A linear axis has to be fixed to an optical breadboard, and this part goes between them. The datum is the axis's centre.

The axis is 1200 mm long and 80 mm wide. Its flat underside has M4 threads at 0, 260 and 520 mm each way, 27 mm either side of the centreline, 12 mm deep. The board has M6 threads on a 25 mm grid, with one directly below the datum. Expect some scatter in the grid over a metre. A 3 mm tray lies on the outer edge under the same M6 screws, whose button heads are 10.5 mm across.

Loads reach 600 N down and 360 N along the axis. The board ends 675 mm from the datum lengthwise and 100 mm outward. The axis must be removable from above as a unit. We build 80 a year, for indoor use.

The M6 screws must stand outside the 80 mm axis and on the grid. At 50 mm from the centreline, a 10.5 mm head clears the axis by 4.7 mm. That makes the plate 120 mm wide; it is 1200 mm long, like the axis.

It is 8 mm 6061-T6 plate, laser-cut to outline together with its slots, then drilled. The ten M4 screws go up from below in counterbores 4.4 mm deep, so their 4 mm heads stay clear of the board. That leaves 3.6 mm of metal under each head.

Twelve M6 positions lie at 125, 350 and 575 mm each way. The four middle ones are round 6.6 mm holes and locate the plate. The outer eight are slots 8 mm long, which allow 1 mm each way for scatter in the grid. The screw heads cover them completely.

Edges are broken 0.3 mm, since hands meet them.

The part in CadQuery (millimetres):

```python
"""X foot. The origin lies in its top face, straight below the axis's centre; x runs along the axis, and z up."""

import cadquery as cq

CLEARANCE = {2.5: 2.9, 3: 3.4, 4: 4.5, 5: 5.5, 6: 6.6, 8: 9}
COUNTERBORE = {3: (6, 3.4), 4: (8, 4.4), 5: (10, 5.4), 6: (11, 6.4)}
EDGE_BREAK = 0.3  # on cut edges that a hand meets
SIDES = (-1, 1)
X_UNIT_L = 1200
FOOT_W, FOOT_T, FOOT_BOLT_Y, FOOT_BOLT_X = 120, 8, 50, (125, 350, 575)
FOOT_SLOT_L = 8  # leaves an M6 screw 1 each way, and lies wholly under its head

# Holes and slots for M6 on the board's 25 grid: the middle stations locate, and the slots take up the scatter along the board.
FOOT_HOLES, FOOT_SLOTS = (
    [(side * x, y) for y in (-FOOT_BOLT_Y, FOOT_BOLT_Y) for side in SIDES for x in some]
    for some in (FOOT_BOLT_X[:1], FOOT_BOLT_X[1:])
)

foot = (
    cq.Workplane("XY", origin=(0, 0, -FOOT_T))
    .box(X_UNIT_L, FOOT_W, FOOT_T, centered=(True, True, False))
    .edges("|Z")
    .fillet(2)
    .faces("|Z")
    .edges()
    .chamfer(EDGE_BREAK)
    .faces("<Z")
    .workplane(origin=(0, 0, -FOOT_T))
    .rarray(260, 2 * 27, 5, 2)
    .cboreHole(CLEARANCE[4], *COUNTERBORE[4])
    .pushPoints(FOOT_HOLES)
    .hole(CLEARANCE[6])
    .pushPoints(FOOT_SLOTS)
    .slot2D(FOOT_SLOT_L, CLEARANCE[6])
    .cutThruAll()
)

result = foot
```
